- Front end piece of a small servo motor: it closes the housing, carries the front bearing and centres the motor on the unit that it drives.
- Datum: the mounting face, with the driven unit in front.
- In front: a 70 mm pilot bore, 3.5 mm deep, and four M5 threads, evenly spaced on a 90 mm circle.
- Behind: the motor housing, with a 100 mm flange whose face is at 6 mm and a bore of 70.05 mm. The same screws pass through it.
- Bearing: 25 x 47 x 12 mm, from 11 mm behind the datum to 1 mm in front. It carries about 1 kN radially at peak torque, and in one direction of drive pushes forward with about 170 N.
- The windings begin 13 mm behind the datum.
- A pinion of 21.6 mm diameter passes through the middle.
- 900 a year.

What matters is that the bearing runs true to the stator's bore. I turn the shield from 6061 and cut the 70 mm rear spigot and the bearing seat from the same side, in one chucking.

The seat is 46.99 mm, a light press for the outer ring. In front a 2 mm lip with a 40 mm bore takes the forward thrust and still lets the pinion through.

The bearing sits within the depth of spigot, flange and pilot, so the whole piece is only 14 mm long. The flange between the two units is 6 mm thick. The spigot reaches 5 mm into the housing and ends 2 mm before the windings.

The front pilot is 69.96 mm and 3 mm high, so the mounting face seats before the pilot touches bottom. Four 5.5 mm holes are drilled in a jig, and tumbling takes off the burrs.

CAD program (FreeCAD, mm):

```python
"""Motor shield."""

import math
import FreeCAD as App
import Part
from FreeCAD import Vector

CLEAR = {3: 3.4, 4: 4.5, 5: 5.5, 6: 6.6, 8: 9, 10: 11}  # clearance holes, ISO 273 medium
LEAD = 0.5
TIGHT = 0.01
FLANGE_D = 100
PILOT_D = 70
MOTOR_PCD = 90
SHIELD_T = 6
PILOT_H = 3
SPIGOT_H = 5
STATOR_D = 70
B6005 = (25, 47, 12)
FRONT_BEARING_Z = -SHIELD_T - SPIGOT_H


def around(circle, count, first=45):
    """Points spaced evenly on a bolt circle."""
    return [(circle / 2 * math.cos(a), circle / 2 * math.sin(a)) for a in (math.radians(first + k * 360 / count) for k in range(count))]


def holes(points, d):
    """Round cutters; they pass through a sheet either way."""
    return [Part.makeCylinder(d / 2, 30, Vector(x, y, -15)) for x, y in points]


def seat_of(bearing):
    return bearing[1] - TIGHT


def turned(profile):
    """A body of revolution about z, from (radius, z) corners."""
    points = [Vector(r, 0, z) for r, z in profile]
    face = Part.Face(Part.makePolygon(points + points[:1]))
    return face.revolve(Vector(0, 0, 0), Vector(0, 0, 1), 360)


def motor_shield_outline():
    pilot, spigot, seat, floor = PILOT_D / 2 - 0.02, STATOR_D / 2, seat_of(B6005) / 2, FRONT_BEARING_Z + B6005[2]
    return [(20, PILOT_H), (pilot - LEAD, PILOT_H), (pilot, PILOT_H - LEAD), (pilot, 0), (FLANGE_D / 2, 0), (FLANGE_D / 2, -SHIELD_T), (spigot, -SHIELD_T), (spigot, FRONT_BEARING_Z + LEAD),
            (spigot - LEAD, FRONT_BEARING_Z), (seat + LEAD, FRONT_BEARING_Z), (seat, FRONT_BEARING_Z + LEAD), (seat, floor), (20, floor)]


MOTOR_SCREWS = around(MOTOR_PCD, 4)

result = turned(motor_shield_outline()).cut(holes(MOTOR_SCREWS, CLEAR[5]))
Part.show(result)
```
